Please close the cable channel in the outer face of a rover's leg.

From the wheel's axis, that face is a round foot of 51 mm radius which narrows to 88 mm wide at its top edge, 207 mm up, where both corners are rounded to 8 mm radius. The channel is up to 60 mm wide and runs from 30 mm below the axis to 197 mm above. Round it lies a foam gasket, 1.5 mm thick in a 1 mm deep recess. Sunk screw heads lie beside the channel's upper part and round the foot.

The leg has M3 threads 39 mm either side of centre at heights 62 and 154 mm. Four more lie on an 87 mm circle round the axis, at 0°, 180°, 240° and 300° from horizontal. A separate 2 mm wear cap, 102 mm across, goes over the foot on those four.

Sand and dust must stay out; the upper part may brush against rocks. Twelve a year.

A flat lid does the job, so it is laser-cut from 1.5 mm 5052-H32 sheet and needs no bends or tooling.

I let it cover the leg's whole face, not just the channel. Its edge then follows the leg's edge all round and leaves no step on the face for a rock to catch. It also hides the sunk screw heads from sand.

The lid lies metal to metal on the leg. That squeezes the foam from 1.5 to 1 mm, by a third, whatever the screws' torque.

Eight 3.4 mm holes match the M3 threads. Four screws hold the lid along the shank. The other four go through the wear cap as well, so the foot, which rubs most, has 3.5 mm of metal over it, and a worn cap can be changed without making a new lid.

The model, in CadQuery:

```python
"""Leg cover."""

import math
from itertools import product as pairs
import cadquery as cq


def sin(a): return math.sin(math.radians(a))


def cos(a): return math.cos(math.radians(a))


def polar(r, a): return r * cos(a), r * sin(a)


def circle_of(pcd, angles): return [polar(pcd / 2, a) for a in angles]


CLEAR = {2: 2.4, 3: 3.4, 4: 4.5, 5: 5.5, 6: 6.6, 8: 9.0}
LEG_R = 51
LEG_HALF = 44
LEG_TOP = 207
COVER_T = 1.5
COVER_HOLES = list(pairs((-39, 39), (62, 154)))
GUARD_HOLES = circle_of(87, (0, 180, 240, 300))


def leg_outline():
    """Two straight flanks, tangent to the round foot and to the top corners."""
    r = 8
    x, y = LEG_HALF - r, LEG_TOP - r
    # direction, in degrees, in which the right flank faces
    facing = math.degrees(math.atan2(y, x) + math.asin((LEG_R - r) / math.hypot(x, y))) - 90
    foot_x, foot_y = polar(LEG_R, facing)
    end_x, end_y = polar(r, facing)
    mid_x, mid_y = polar(r, (facing + 90) / 2)
    return (
        cq.Workplane("XY")
        .moveTo(-foot_x, foot_y)
        .threePointArc((0, -LEG_R), (foot_x, foot_y))
        .lineTo(x + end_x, y + end_y)
        .threePointArc((x + mid_x, y + mid_y), (x, LEG_TOP))
        .lineTo(-x, LEG_TOP)
        .threePointArc((-x - mid_x, y + mid_y), (-x - end_x, y + end_y))
        .close()
    )


cover = (
    leg_outline()
    .extrude(COVER_T)
    .faces(">Z")
    .workplane(origin=(0, 0, COVER_T))
    .pushPoints(COVER_HOLES + GUARD_HOLES)
    .hole(CLEAR[3])
)

result = cover
```
